A parachute bay in a flying wing needs a side wall on its left and right, 400 a year in all. The wall ties the upper and lower skins together and must give the canopy nothing to catch on.

Datum: x forward, z up, in mm. The skins' inner faces are 59 apart at x −113 (z −22 to 37) and close to 3 at x −344. In front stands a 2 mm bulkhead, x −113 to −111. A 2 mm cross wall meets the rib at x −288, z 7. From x −287 forward the rib stands on the door's frame, whose top is 2.2 above the belly's outer face. The door's clear opening ends 146 from the aircraft's middle.

A 22 mm spar tube passes at (−134, 7), leads up to 3 mm thick at (−119.5, 24) and (−132, 26), and a 1.5 mm canopy line at x −190, just above the belly.

The wall is flat and its outline follows two curved skins, so I cut it by laser from 2 mm phenolic laminate. Every edge and hole then comes from one program, and the plate bonds well once the laser's char is sanded off every edge that is glued, those of the tab, the slot and the spar tube's hole included.

Its inner face stands at 146 mm, flush with the door's opening, so the canopy slides past without a ledge. Over the door's frame the lower edge is cut back to 2.25 mm above the belly's outer face, which leaves 0.05 mm for glue.

A 10 mm tab at z −10 goes through the front bulkhead and ends just under its far face. A slot at x −288 takes the cross wall's 6 mm tab. Together they locate the rib before the glue sets.

The spar tube has a 22.3 mm hole, so it can be pushed through after the frame is bonded. The leads get two 8 mm holes. A 4 mm wide notch, open at the bottom, lets the canopy line into the bay.

The part in FreeCAD (millimetres):

```python
"""Bay rib. It stands on the door's frame, flush with the opening, so that the canopy meets no ledge.

It is drawn flat: x points forward, y is the brief's z, and z = 0 is the middle of the plate, 147 from the aircraft's middle.
"""

import math
import FreeCAD as App
import Part
from FreeCAD import Vector

UP, DOWN = 1, -1
ROOT = 260
TAIL_X, TAIL_Z = -362, 7.5
CENTRE_ROWS = (-ROOT, 172, -21, 46, 20, 0), (0, 195, -21, 61, 23.5, 0), (ROOT, 172, -21, 46, 20, 0)
WEIGHTS = {UP: (2.35, 3.0, 2.2, 2.8, 1.5, 1.0), DOWN: (4.8, 0.5, 4.8, 0.3, 2.8, 1.3)}
SKIN = 0.75
PLATE = 2
BOND = 0.05  # bond line
INSIDE = SKIN + BOND
TAB_W = 10  # the plates of the frame locate each other by tabs and slots
THROUGH = 3 * PLATE


def spaced(first, last, count):
    return [first + (last - first) * k / (count - 1) for k in range(count)]


def station(rows, y):
    """Leading edge x and z, back, belly and reflex at y, on the smooth curve through the rows."""
    shares = [math.prod((y - other[0]) / (row[0] - other[0]) for other in rows if other is not row) for row in rows]
    return [sum(share * row[k] for share, row in zip(shares, rows)) for k in range(1, 6)]


def foil(rows, y, t, side, depth=0.0):
    """x and z of the aerofoil at the chord fraction t squared, depth under its face."""
    nose_x, nose_z, back, belly, reflex = station(rows, y)
    weights, size = WEIGHTS[side], back if side == UP else belly

    def point(t):
        s, n = t * t, len(weights) - 1
        form = t * (1 - s) * sum(w * math.comb(n, k) * s**k * (1 - s) ** (n - k) for k, w in enumerate(weights))
        return nose_x + (TAIL_X - nose_x) * s, nose_z + (TAIL_Z - nose_z) * s - 6.75 * reflex * s * s * (1 - s) + side * (size * form + INSIDE * s)

    (x, z), (x0, z0), (x1, z1) = point(t), point(t - 1e-4), point(t + 1e-4)
    run = math.hypot(x1 - x0, z1 - z0)
    return x - side * depth * (z1 - z0) / run, z + side * depth * (x1 - x0) / run


def crossing(passed, low=0.0, high=1.1):
    """The place between low and high from which passed() is true."""
    for _ in range(24):
        middle = (low + high) / 2
        low, high = (low, middle) if passed(middle) else (middle, high)
    return high


def height(x, y, side, depth=0.0):
    """z of the back or belly at x, y, depth under the face."""
    rows = CENTRE_ROWS
    return foil(rows, y, crossing(lambda t: foil(rows, y, t, side, depth)[0] < x), side, depth)[1]


BAY_RIB_Y = 147
REAR_WALL_X = -112
BAY_WALL_X = -288
TAB_Z = {"bay rib": -10, "bay wall": 7}
BAY_WALL_TAB_W = 6
SPAR_TUBE = (-134, 7)
SPAR_TUBE_D = 22
RIB_TAIL_X = -344
WING_LEAD_AT = (-119.5, 24)
MODEM_LEAD_AT = (-132, 26)
DOOR_X, DOOR_HALF, RAIL_DEPTH = (-280, -118), 150, 2.2
LINE_SLOT = (-190, DOOR_HALF)  # where the levelling lines enter the bay


def band(first, second, thickness):
    """The plate about z = 0 between two rows of points that run the same way."""
    curves = []
    for points in (first, second):
        curve = Part.BSplineCurve()
        curve.interpolate([Vector(x, y, -thickness / 2) for x, y in points])
        curves.append(curve.toShape())
    start, end = [Part.makeLine(Vector(*first[k], -thickness / 2), Vector(*second[k], -thickness / 2)) for k in (0, -1)]
    return Part.Face(Part.Wire([curves[0], end, curves[1], start])).extrude(Vector(0, 0, thickness))


def centred(centre, size, thickness=THROUGH, radius=0.0, more=0.0):
    """A block about z = 0, larger by more all round."""
    length, width = size[0] + 2 * more, size[1] + 2 * more
    block = Part.makeBox(length, width, thickness, Vector(centre[0] - length / 2, centre[1] - width / 2, -thickness / 2))
    if radius:
        block = block.makeFillet(radius + more, [e for e in block.Edges if e.BoundBox.ZLength > thickness / 2])
    return block


def disc(centre, diameter):
    return Part.makeCylinder(diameter / 2, THROUGH, Vector(*centre, -THROUGH / 2))


def web(first, last, thickness=PLATE, levels=((DOWN, INSIDE), (UP, INSIDE))):
    """An upright plate between two (side, depth) levels, from first to last along its x."""
    def level(u, side, depth):
        return side * min(side * height(u, BAY_RIB_Y + w, side, depth) for w in (-PLATE / 2, PLATE / 2))

    stops = spaced(first, last, 11)
    return band(*([(u, level(u, *edge)) for u in stops] for edge in levels), thickness)


def tab(into, way, z, width=TAB_W, thickness=PLATE):
    """A tab that points along way through the plate whose middle lies at into; it ends just under the far face."""
    return centred((into - way * (0.5 + BOND), z), (thickness + 1, width), thickness)


def slot_for(centre, size):
    """The opening for a tab or a socket of that size."""
    return centred(centre, size, more=0.1)


sill = web(DOOR_X[0] - 7, REAR_WALL_X, THROUGH, levels=((DOWN, -2), (DOWN, RAIL_DEPTH + BOND)))
line = centred((LINE_SLOT[0], height(LINE_SLOT[0], BAY_RIB_Y, DOWN)), (4, 13), radius=1.5)

plate = web(RIB_TAIL_X, REAR_WALL_X - PLATE / 2 - BOND)
plate = plate.fuse(tab(REAR_WALL_X, 1, TAB_Z["bay rib"])).removeSplitter()

for opening in (
    sill, line, disc(SPAR_TUBE, SPAR_TUBE_D + 0.3),
    disc(WING_LEAD_AT, 8), disc(MODEM_LEAD_AT, 8),
    slot_for((BAY_WALL_X, TAB_Z["bay wall"]), (PLATE, BAY_WALL_TAB_W)),
):
    plate = plate.cut(opening)

result = plate.removeSplitter()
Part.show(result)
```
